When an awning shuts, a long aluminium rail comes to lie along the top of each folded arm, with about a metre of its end unsupported. We need a rest on the arm that lifts this end and carries it on the road. The arm's top is 28 mm wide and has a slot along its middle, 6 mm wide and 5.6 mm deep, with a 2.9 mm pilot hole in the slot's floor. The rail's underside runs 5.9 mm above the arm; it is 32 mm wide, with a 14 mm slot along its middle. It arrives from the side, sagging slightly. The load is about 10 N at rest and perhaps three times that on rough roads. There will be dust and rain but no grease. Make it for 8,000 a year.

The rail slides on sideways and dry, under a small load, which suits moulded acetal.

The rest is 5.6 mm high, so a straight rail passes 0.3 mm above it and only a sagging one touches. Both flanks slope at 50 degrees to lift the rail's edge. They leave a top 16.6 mm wide. This bridges the 14 mm slot in the rail; a top narrower than the slot could drop into it.

Underneath, a key 12 mm long and 5.7 mm wide fits the arm's slot and stands on its floor. It stops the part from turning on its single screw. The screw's head sits in a 3.2 mm deep counterbore, below the sliding face. Two pockets from below leave a 2.5 mm skin, so the 40 mm long block doesn't sink as it cools.

The part in FreeCAD (millimetres):

```python
"""Ramp."""

import math

import FreeCAD as App
import Part
from FreeCAD import Vector

ARM_W = 28
ARM_H = 66
SLOT_W, SLOT_D = 6, 5.6  # the slot in the arm's top
PAD_Z = 36
RAMP_L = 40
MID_Z = PAD_Z + 2.9
RAMP_H = MID_Z - ARM_H / 2 - 0.3

half_w = (ARM_W - 2) / 2
half_top = half_w - RAMP_H / math.tan(math.radians(50))


def rounded_wire(centres, radius, z):
    """Closed wire of equal arcs about the centres, counterclockwise, joined by lines."""
    turn = 360 / len(centres)
    arcs = []
    for i, (x, y) in enumerate(centres):
        start = 90 - turn + i * turn
        arcs.append(
            Part.makeCircle(radius, Vector(x, y, z), Vector(0, 0, 1), start, start + turn)
        )
    edges = []
    for arc, following in zip(arcs, arcs[1:] + arcs[:1]):
        end = arc.valueAt(arc.LastParameter)
        edges += [arc, Part.makeLine(end, following.valueAt(following.FirstParameter))]
    return Part.Wire(edges)


def tapered(centres, radius, height, taper):
    """Rounded solid from z = 0 to height, narrowing by taper degrees."""
    end_radius = radius - abs(height) * math.tan(math.radians(taper))
    wires = [rounded_wire(centres, radius, 0), rounded_wire(centres, end_radius, height)]
    return Part.makeLoft(wires, True, True)


def corners(length, width, radius, x=0):
    """Centres of the corner arcs of a rectangle centred on (x, 0)."""
    dx, dy = length / 2 - radius, width / 2 - radius
    return [(x + dx, dy), (x - dx, dy), (x - dx, -dy), (x + dx, -dy)]


outline = tapered(corners(RAMP_L, ARM_W - 2, 2), 2, RAMP_H, 3)
pockets = [tapered(corners(11, 16, 2, x), 2, RAMP_H - 2.5, 10) for x in (-12, 12)]

profile = Part.makePolygon(
    [
        Vector(-RAMP_L / 2, -half_w, 0),
        Vector(-RAMP_L / 2, half_w, 0),
        Vector(-RAMP_L / 2, half_top, RAMP_H),
        Vector(-RAMP_L / 2, -half_top, RAMP_H),
        Vector(-RAMP_L / 2, -half_w, 0),
    ]
)
ramp = Part.Face(profile).extrude(Vector(RAMP_L, 0, 0)).common(outline)

# keys into the arm's slot, and stands on its floor
key_r = (SLOT_W - 0.3) / 2
key = tapered([(6 - key_r, 0), (key_r - 6, 0)], key_r, -SLOT_D, 0.5)

ramp = ramp.fuse(key).removeSplitter()

hole = Part.makeCylinder(3.6 / 2, RAMP_H + SLOT_D + 2, Vector(0, 0, -SLOT_D - 1))
cbore = Part.makeCylinder(7.2 / 2, 3.2 + 1, Vector(0, 0, RAMP_H - 3.2))
for tool in [hole, cbore] + pockets:
    ramp = ramp.cut(tool)

result = ramp
Part.show(result)
```
